Each foot of a robot track sticks out sideways from the vertical wall of a steel beam, to which it is welded, and ties it to a plate on the floor. The beam's lower corner is rounded to 15 mm, and the foot's underside lies 5 mm above the beam's, so the wall is flat only from 10 mm above that underside. Two M20 studs rise from that plate, 50 mm out from the wall and 120 mm apart, with nuts and 37 mm washers above and below the foot. Midway between them an M20 levelling screw works in the foot and pushes on the floor plate. A rib 12 mm thick will stand on the foot at each end, up against the wall. The worst load is 11 kN at the studs' line. There is room for 130 mm out from the wall and 300 mm along it. With eight to a track, 960 are needed a year.

This is a short, thick shelf with three holes, so it is sawn from 100 x 20 mm S235 flat bar, which needs no work on its long edges, and then drilled.

At the wall, 11 kN x 50 mm over a section of 240 x 20²/6 gives 34 MPa, even if the ribs carry nothing. That counts on the bar being welded along both its upper and its lower edge. At the lower edge the beam's rounded corner has fallen back by 3.8 mm, and the weld there must bridge that gap along the full 240 mm. The 20 mm also gives the levelling screw a thread as long as its diameter, so the hole is tapped directly.

The stud holes are 22 mm, which leaves the beam free to settle as it is levelled. All three holes lie on the bar's middle line, 50 mm from the wall.

The length of 240 mm puts the ribs' inner faces 108 mm from the centre. The washers end at 78.5 mm, which leaves 29.5 mm beside them for a spanner.

The part in CadQuery (millimetres):

```python
"""Foot base."""

import cadquery as cq

CLEAR = {4: 4.5, 5: 5.5, 6: 6.6, 8: 9, 10: 11, 12: 13.5, 16: 17.5, 20: 22}
BEAM_W = 460
BEAM_SIDE = BEAM_W / 2
FOOT_L = 240
FOOT_W = 100
FOOT_T = 20
JACK_Y = 280
STUD_X = 60

base = (
    cq.Workplane("XY")
    .box(FOOT_L, FOOT_W, FOOT_T, centered=(True, False, False))
    .faces(">Z")
    .workplane(origin=(0, JACK_Y - BEAM_SIDE, 0))
    .hole(20)
    .pushPoints([(-STUD_X, 0), (STUD_X, 0)])
    .hole(CLEAR[20])
)

result = base
```
